- Holds the outer ring of a gearbox's input bearing in its seat; two of these are used together round the axis.
- Datum: the bearing's back face, z = 0. The outer ring is 37 outside and 33.4 inside.
- The bearing's carrier has a 48 mm bore behind the seat.
- The gear housing's end faces the bearing at z = 1.4. It is solid from about 43.5 to 48 across.
- The bearing should keep about 0.2 of end play.
- A 32 mm spacer turns in the middle.
- Fitted last, before the carrier goes on: the bearing is already on its hub, with a 40 mm bearing on the other side, and the only way in is sideways.
- Light thrust, in grease.
- 3,000 a year, two per gearbox.

A closed ring small enough to hold a 37 mm bearing cannot pass over it, nor over the 40 mm bearing behind. Each piece is therefore half a ring and slides in from the side.

Sheet 1.2 thick in the 1.4 gap leaves the 0.2 of end play without any machining. DC01 is enough, because the load is light and the sheet is backed by the housing. The halves are laser cut and tumbled to take off the burrs.

The outside is 47.5, a loose fit in the 48 bore, and rests on about 2 mm of the housing's end. The inside is 34.5: it covers 1.25 of the bearing's outer ring and stays 1.25 clear of the spacer. Each straight edge is cut back by 0.1, so the two halves never jam against each other.

The part in FreeCAD (millimetres):

```python
"""Bearing retainer."""

import math

import FreeCAD as App
import Part
from FreeCAD import Vector

RETAINER_D, RETAINER_BORE, RETAINER_T, RETAINER_GAP = 47.5, 34.5, 1.2, 0.2

# Half a ring. Two are laid in behind the input bearing once the gear is in mesh, and keep its outer ring in the carrier
x = RETAINER_GAP / 2
r_out, r_in = RETAINER_D / 2, RETAINER_BORE / 2
y_out = math.sqrt(r_out**2 - x**2)
y_in = math.sqrt(r_in**2 - x**2)

profile = Part.Wire([
    Part.Arc(Vector(x, -y_out, 0), Vector(r_out, 0, 0), Vector(x, y_out, 0)).toShape(),
    Part.LineSegment(Vector(x, y_out, 0), Vector(x, y_in, 0)).toShape(),
    Part.Arc(Vector(x, y_in, 0), Vector(r_in, 0, 0), Vector(x, -y_in, 0)).toShape(),
    Part.LineSegment(Vector(x, -y_in, 0), Vector(x, -y_out, 0)).toShape(),
])
retainer = Part.Face(profile).extrude(Vector(0, 0, RETAINER_T))

result = retainer
Part.show(result)
```
